Between a soft riser and the 332 × 386 mm punch plate of a press tool's forming section, this plate takes the blows of the punch ends; up to 25 mm of depth is free for it. With x and y from the middle of the tool, the section centres on (-333,0), and a 13 × 22 mm parting punch bears at (-475,0) with 18.5 kN every stroke, held by an M6 × 35 screw from behind that needs at least 12 mm of thread in it. Also passing through are 25 mm springs at (-450,±65), (-380,±150), (-280,±150), (-228,±20), (-327,0), (-401,0), moving 12 mm bolts at (-474,±127), (-334,±170), (-220,±155), M10 screws at (-425,±172), (-263,±172), (-290,±20) and 10 mm dowels at (-378,-175), (-298,175); a dozen are made a year.

The parting punch presses with 18,480 / (13 × 22 - 34) = 73 MPa, with the screw hole taken off. Soft steel would carry that at rest. I choose hardened O1 against wear and peening under repeated blows, since any print it takes lets the punch move.

The plate is milled and drilled soft, hardened, then ground on both faces. Hardening shifts the holes slightly, so this plate locates nothing: the 10 mm dowels pass through 11 mm holes and find their fit in the plates on either side. It has no threads. Springs get 26 mm holes, the moving bolts 14 mm, the M10 screws 11 mm.

The M6 hole is only 6.6 mm, which leaves most of the punch's end supported. At 20 mm thick, the plate leaves 15 mm of the 35 mm screw in the punch. The outline matches the punch plate, with a 0.8 mm chamfer round the upper edge.

CAD program (FreeCAD, mm):

```python
"""Form backing plate."""

import FreeCAD as App
import Part
from FreeCAD import Vector


def both(*places):
    """Places on both sides of the strip's centre line."""
    return [(x, side * y) for x, y in places for side in (-1, 1)]


def around(places, offsets):
    return [(x + dx, y + dy) for x, y in places for dx, dy in offsets]


PLATE_L, PLATE_W, SEAM, PLATE_CHAMFER = 332, 386, 1, 0.8
BACKING_T = 20
PITCH, FIRST_STATION = 74, 450
STATION = [FIRST_STATION - n * PITCH for n in range(14)]
BETWEEN = [x - PITCH / 2 for x in STATION]
CLEAR = {6: 6.6, 8: 9, 10: 11}
DOWEL_D = 10
BOLT_HOLE = 14
SPRING_HOLE = 26
PARTING_PUNCH = (BETWEEN[12], 0)
PARTING_SCREWS = [(0, 0)]

# A third of the die: riser, backing plate, punch plate and stripper share its holes.
middle = (-PLATE_L - SEAM, 0)
through_bolts = both((-474, 127), (-334, 170))  # their threads run through the stripper
blind_bolts = both((-220, 155))  # tapped from its back; they hold the inner end level against its springs
springs = both((-450, 65), (-380, 150), (-280, 150), (-228, 20))
inner_screw_x = STATION[10]
sprung_pilots = [(x, 0) for x in BETWEEN[10:12]]

bolts = through_bolts + blind_bolts
screws = around([middle], both((-92, 172), (70, 172))) + both((inner_screw_x, 20))
dowels = around([middle], [(-45, -175), (35, 175)])
punch_screws = around([PARTING_PUNCH], PARTING_SCREWS)


def holes(places, d):
    """Cutters for holes through the plate."""
    return [Part.makeCylinder(d / 2, BACKING_T + 2, Vector(x, y, -1)) for x, y in places]


plate = Part.makeBox(PLATE_L, PLATE_W, BACKING_T,
                     Vector(middle[0] - PLATE_L / 2, middle[1] - PLATE_W / 2, 0))
rim = [e for e in plate.Edges if abs(e.CenterOfMass.z - BACKING_T) < 1e-6]
plate = plate.makeChamfer(PLATE_CHAMFER, rim)

cutters = holes(springs + sprung_pilots, SPRING_HOLE)
cutters += holes(bolts, BOLT_HOLE)
cutters += holes(screws, CLEAR[10])
cutters += holes(dowels, CLEAR[DOWEL_D])  # the hard plate locates nothing, and moves in the quench: the dowels pass it freely
cutters += holes(punch_screws, CLEAR[6])

result = plate.cut(cutters)
Part.show(result)
```
